The battery bay of a toy is open at the top and needs a cover that only a tool can open. Sizes in mm; x runs toward the tail from the hind axle, z up from it.

1. Rim of the housing: z 27.4, from x -57 to 8.9. It is 25 wide at the front and 36 wide from x -51.7. The side walls are 33.2 apart inside.
2. Fixed deck behind x 8.9: underside z 27.52, top z 29. The cover ends flush with it.
3. Cells 14.3 across reach z 27.05, and the thickest, 14.5 across, z 27.25; the tray round them reaches z 26.1.
4. An M2 nut lies in the tray at x -51.9, its top at z 24.9. The screw is M2 x 4 with a 4 mm head 1.6 high, a 1.4 waist and thread on its last 2 mm.
5. The screw must stay with the cover when undone.
6. Load: a 0.8 m fall with 47 g of cells beneath.
7. 100,000 a year.

A flat ABS moulding, 1.6 mm thick, fills the height between rim and deck top and clears the thickest cells by 0.15 mm.

One screw is enough, because the rear edge is held by a tongue. It is 5.2 mm wide, reaches 2 mm under the deck and has 0.12 mm of play there. Two low ribs just inside the side walls keep the lid from shifting sideways.

The screw's head sinks into a 4.5 mm recess. Below it, a web 0.8 mm thick has a 1.6 mm hole. The 2 mm thread is driven through this hole once, and the 1.4 mm waist then turns freely in it. When the screw is undone, its thread comes up against the web, so it can't fall out and lifts the lid's front edge. A 2.3 mm bore under the web gives the thread room.

All features draw straight up or down, so the mould needs no slides.

The part in CadQuery (millimetres):

```python
"""Lid."""

import math
import cadquery as cq

WALL = 1.4
RIB = 1.0  # at its free edge
DRAFT = 1.0
RIB_DRAFT = 0.6
LEAD = 0.3  # lead-in chamfers
FRONT = -57
REAR = 18
TOP = 29
MIDDLE = (FRONT + REAR) / 2
TRUNK_HALF = 12.5
TRUNK_EDGE = 3.5
BULGE_FRONT = -51.7
BULGE_HALF = 18
BULGE_EDGE = 4
LID_SEAT, LID_END, TOP_EDGE = 27.4, 8.9, 0.8
TRAY_TOP = 26.1
LID_SCREW_X = -51.9
LID_SCREW_SEAT = 27.3
LID_RECESS, LID_HOLE, LID_WEB, LID_CLEAR, LID_BOSS = 4.5, 1.6, 0.8, 2.3, 6.6
TONGUE_HALF, TONGUE_ROOT, TONGUE_REACH, LID_RIB_X = 2.6, 6.4, 2, (-42, 2)


def pad(x0, x1, half, r):
    """A deck with rounded corners, drawn from the seat to the top with draft, its top edge rounded."""
    outline = cq.Sketch().rect(x1 - x0, 2 * half).vertices().fillet(r)
    return (
        cq.Workplane("XY", origin=((x0 + x1) / 2, 0, LID_SEAT))
        .placeSketch(outline)
        .extrude(TOP - LID_SEAT, taper=DRAFT)
        .faces(">Z")
        .edges()
        .fillet(TOP_EDGE)
    )


def post(at, d, base, tip, draft=DRAFT):
    return cq.Workplane("XY", origin=(*at, base)).circle(d / 2).extrude(tip - base, taper=draft)


def rib(x0, x1, y, thickness, root, tip):
    """A rib from x0 to x1, of that thickness at its free edge."""
    width = thickness + 2 * abs(tip - root) * math.tan(math.radians(RIB_DRAFT))
    return (
        cq.Workplane("XY", origin=((x0 + x1) / 2, y, root))
        .slot2D(x1 - x0 + width, width)
        .extrude(tip - root, taper=RIB_DRAFT)
    )


lid = pad(FRONT + 0.1, MIDDLE, TRUNK_HALF, TRUNK_EDGE).union(
    pad(BULGE_FRONT + 0.1, REAR, BULGE_HALF, BULGE_EDGE)
)
lid = lid.cut(
    cq.Workplane("YZ", origin=(LID_END - 0.1, 0, 0)).rect(3 * BULGE_HALF, 3 * TOP).extrude(REAR)
)

# Tongue under the rear deck, and two ribs inside the side walls
tip = LID_END + TONGUE_REACH
tongue = (
    cq.Workplane("XZ")
    .polyline(
        [
            (TONGUE_ROOT, TRAY_TOP + 0.1),
            (tip, TRAY_TOP + 0.1),
            (tip, LID_SEAT - LEAD),
            (tip - 2 * LEAD, LID_SEAT),
            (TONGUE_ROOT, LID_SEAT),
        ]
    )
    .close()
    .extrude(TONGUE_HALF, both=True)
)
lid = lid.union(tongue)
for way in (-1, 1):
    y = way * (BULGE_HALF - WALL - RIB / 2 - 0.15)
    lid = lid.union(rib(*LID_RIB_X, y, RIB, LID_SEAT, TRAY_TOP + 0.1))

# Screw boss: recess for the head, the web that keeps the screw, and room for its thread as it backs out
at = (LID_SCREW_X, 0)
lid = (
    lid.union(post(at, LID_BOSS, LID_SEAT, TRAY_TOP))
    .cut(post(at, LID_RECESS, TOP, LID_SCREW_SEAT))
    .cut(post(at, LID_HOLE, TOP, TRAY_TOP, draft=0))
    .cut(post(at, LID_CLEAR, TRAY_TOP, LID_SCREW_SEAT - LID_WEB))
)

result = lid
```
